In the spindle of a rotating plasma nozzle, two 6805 ball bearings (25 x 37 x 7) sit in one 37 mm bore with 19 mm between their facing sides. This part keeps their outer rings apart while three M3 screws, about 1 kN each, clamp the stack; a sleeve of 28.6 mm diameter turns inside it at 2,500 rpm. The spindle runs warm and dry, and 200 are needed a year.

A plain ring does this, 19 long. What matters is that its faces are parallel and that its length matches the sleeve between the inner rings, since a difference would load the balls sideways.

The outside is 36.9, so it slides into the 37 bore without locating anything; the bearings do that. The bore is 32. That leaves 1.7 to the turning sleeve, and a wall of 2.45 that bears on the outer rings only. The ring's area is 265 mm², so 3 kN of clamping gives 11 MPa, which 6061-T6 carries easily.

It is turned from tube and faced to length in a collet, which holds the thin wall evenly.

CAD program (CadQuery, mm):

```python
"""Outer spacer."""

import cadquery as cq

BEARING_6805 = (25, 28.8, 37, 7)
BEARINGS_Z = (-21, 5)


def ring(outside, bore, z0, z1):
    return (
        cq.Workplane("XY", origin=(0, 0, z0))
        .circle(outside / 2)
        .circle(bore / 2)
        .extrude(z1 - z0)
    )


SPACER_Z = (BEARINGS_Z[0] + BEARING_6805[3], BEARINGS_Z[1])
OUTER_SPACER = (BEARING_6805[2] - 0.1, 32)

result = ring(*OUTER_SPACER, *SPACER_Z)
```
